Plants fit their own servo motor to a positioning stage through this part, 600 a year, and any one must go on any stage. Positions count from the screw's axis and the stage's end face, which has two M3 threads, 7 mm deep and 30 apart, level with the axis, and two 2 mm dowels 26 apart and 4.5 below it, standing out 3 mm, with their pitch true within 0.03 mm; the screw's end stops 5.5 mm inside that face. The stage's mounting face lies 16 mm below the axis; the stage is bolted on a riser or at the edge of a plate, so that a 40 mm flange, which reaches 4 mm lower, hangs free. The motor has a 40 mm square frame, a 30 mm pilot, four M4 screws on a 46 mm circle and a shaft 8 mm across and 25 long; a flexible coupling up to 24 mm long, with a 21 mm hub on the motor's side, must fit between, and the torque is 0.03 N m. The coupling is fixed on the motor's shaft first, and then on the screw through a window in the top of the stage.

Length comes from the coupling. At 30 mm the two shaft ends stand 30 + 5.5 - 25 = 10.5 mm apart, which leaves a 24 mm coupling 13.5 mm of grip in all. The bore is 22 mm for the 21 mm hub.

Interchange comes from the dowels. One enters a reamed hole and places the adapter. The other enters a slot 3 mm long and 2.03 mm wide that points at the first, so it only stops rotation and takes up the error in pitch.

The flange is 40 x 40 x 12 mm, with the 30 mm pilot bored 3 mm deep and the M4 threads right through. Behind it the body is lower and leaves 1 mm of wall above the bore.

The M3 screws are sunk 16 mm from the motor's face, so standard 20 mm screws reach 6 mm into the stage.

It is milled from 6061-T6, since the part hangs out at the end and the torque is small.

The part in FreeCAD (millimetres):

```python
"""Motor adapter."""

import math
import FreeCAD as App
import Part
from FreeCAD import Vector

EDGE = 0.4  # chamfer on outer edges
PITCH = {2: 0.4, 2.5: 0.45, 3: 0.5, 4: 0.7, 5: 0.5, 8: 1}  # M5 and M8 are fine threads
CLEAR = {2: 2.4, 2.5: 2.9, 3: 3.4, 4: 4.5}
COUNTERBORE = {2.5: 5.4, 3: 6, 4: 8}
MOUTH = 0.3  # how far a tapped hole's chamfer stands outside its thread
LEAD_IN = 0.3
POINT_ANGLE = 140
REAM_STOCK, REAM_RUNOUT = 0.2, 0.8  # a reamed hole's pilot: so much narrower, and so much deeper
ADAPTER_L, ADAPTER_TOP, ADAPTER_BOTTOM, ADAPTER_BORE = 30, 12, -7, 22
FLANGE, FLANGE_T, MOTOR_PCD = 40, 12, 46  # 40 mm servo frame: four M4 on a 46 circle
PILOT_D, PILOT_DEPTH = 30, 3  # 40 mm servo frame: pilot 30 H7
KEEL_W, KEEL_BOTTOM = 12, -12.5  # under the bore
ADAPTER_SCREW_PITCH = 30
ADAPTER_SINK = 16
DOWEL_D = 2
DOWEL_PITCH = 26
DOWEL_Z = -4.5
DOWEL_HOLE = 4
DOWEL_SLOT_BAND = 0.015  # each flank is milled within so much
DOWEL_SLOT_L, DOWEL_SLOT_W = 3, DOWEL_D + 2 * DOWEL_SLOT_BAND  # never narrower than the dowel
FORE = Vector(1, 0, 0)
AFT = Vector(-1, 0, 0)
SIDES = (-1, 1)


def pair(pitch):
    return [side * pitch / 2 for side in SIDES]


def grid(pitch_a, pitch_b):
    return [(a, b) for a in pair(pitch_a) for b in pair(pitch_b)]


def both_halves(right):
    return right + [(-a, b) for a, b in reversed(right)]


def facing(way, points, tool):
    """Copies of a tool at places on a face that looks that way."""
    turn = App.Rotation(Vector(0, 0, 1), way)
    return [tool.transformed(App.Placement(Vector(*point), turn).toMatrix()) for point in points]


MOTOR_HOLES = grid(*[MOTOR_PCD * math.cos(math.radians(45))] * 2)
ADAPTER_SECTION = both_halves([(KEEL_W / 2, KEEL_BOTTOM), (FLANGE / 2, ADAPTER_BOTTOM), (FLANGE / 2, ADAPTER_TOP)])


def tap_drill(size):
    return round(size - PITCH[size], 2)


def drill_depth(size, thread):
    """Full diameter of a blind tap hole: two pitches past its thread."""
    return thread + 2 * PITCH[size]


def point_length(d):
    return d / 2 / math.tan(math.radians(POINT_ANGLE / 2))


def turned(profile):
    """A solid of revolution about Z, from (radius, z) points."""
    points = [Vector(r, 0, z) for r, z in profile]
    face = Part.Face(Part.makePolygon(points + points[:1]))
    return face.revolve(Vector(0, 0, 0), Vector(0, 0, 1), 360)


def tapped(size, thread, through=False):
    """The room of a chamfered tapped hole, from z = 0 down."""
    r, core, deep = size / 2, tap_drill(size), drill_depth(size, thread)
    end = [(0, -thread)] if through else [(core / 2, -thread), (core / 2, -deep), (0, -deep - point_length(core))]
    return turned([(0, 0), (r + MOUTH, 0), (r, -MOUTH), (r, -thread), *end])


def bored(d, depth):
    """The room of a flat-bottomed seat with its lead-in, from z = 0 down."""
    return turned([(0, 0), (d / 2 + LEAD_IN, 0), (d / 2, -LEAD_IN), (d / 2, -depth), (0, -depth)])


def reamed(d, depth):
    """The room of a blind dowel hole, from z = 0 down."""
    pilot, deep = d - REAM_STOCK, depth + REAM_RUNOUT
    return turned([(0, 0), (d / 2 + LEAD_IN, 0), (d / 2, -LEAD_IN), (d / 2, -depth), (pilot / 2, -depth), (pilot / 2, -deep), (0, -deep - point_length(pilot))])


def slot(length, width, depth, y, z):
    """The room of a slot along Y, from x = 0 aft."""
    r, half = width / 2, (length - width) / 2
    a, b = Vector(0, y - half, z - r), Vector(0, y + half, z - r)
    c, d = Vector(0, y + half, z + r), Vector(0, y - half, z + r)
    outline = Part.Wire([
        Part.LineSegment(a, b).toShape(),
        Part.Arc(b, Vector(0, y + length / 2, z), c).toShape(),
        Part.LineSegment(c, d).toShape(),
        Part.Arc(d, Vector(0, y - length / 2, z), a).toShape(),
    ])
    return Part.Face(outline).extrude(AFT * depth)


# Square flange, and the lower body in front of it
flange = Part.makeBox(FLANGE_T, FLANGE, FLANGE, Vector(-ADAPTER_L, -FLANGE / 2, -FLANGE / 2))
flange = flange.makeChamfer(EDGE, [e for e in flange.Edges if abs(e.Length - FLANGE_T) < 1e-6])
section = [Vector(0, y, z) for y, z in ADAPTER_SECTION]
body = Part.Face(Part.makePolygon(section + section[:1])).extrude(AFT * (ADAPTER_L - FLANGE_T))
adapter = flange.fuse(body).removeSplitter()
for end in (0, -ADAPTER_L):
    adapter = adapter.makeChamfer(EDGE, [e for e in adapter.Edges if abs(e.CenterOfMass.x - end) < 1e-6])

# Motor face and the coupling's room
rooms = facing(AFT, [(-ADAPTER_L, 0, 0)], bored(PILOT_D, PILOT_DEPTH))
rooms.append(Part.makeCylinder(ADAPTER_BORE / 2, ADAPTER_L, Vector(-ADAPTER_L, 0, 0), FORE))
rooms += facing(AFT, [(-ADAPTER_L, y, z) for y, z in MOTOR_HOLES], tapped(4, FLANGE_T, through=True))

# Screws and dowels to the stage's end face
for y in pair(ADAPTER_SCREW_PITCH):
    rooms.append(Part.makeCylinder(CLEAR[3] / 2, ADAPTER_L, Vector(-ADAPTER_L, y, 0), FORE))
    rooms.append(Part.makeCylinder(COUNTERBORE[3] / 2, ADAPTER_SINK, Vector(-ADAPTER_L, y, 0), FORE))
rooms += facing(FORE, [(0, -DOWEL_PITCH / 2, DOWEL_Z)], reamed(DOWEL_D, DOWEL_HOLE))
rooms.append(slot(DOWEL_SLOT_L, DOWEL_SLOT_W, DOWEL_HOLE, DOWEL_PITCH / 2, DOWEL_Z))
for room in rooms:
    adapter = adapter.cut(room)
adapter = adapter.removeSplitter()

slot_centre = Vector(0, DOWEL_PITCH / 2, DOWEL_Z)
slot_rim = [
    e for e in adapter.Edges
    if abs(e.CenterOfMass.x) < 1e-6 and e.CenterOfMass.distanceToPoint(slot_centre) < DOWEL_SLOT_L / 2
]
adapter = adapter.makeChamfer(LEAD_IN, slot_rim)

result = adapter
Part.show(result)
```
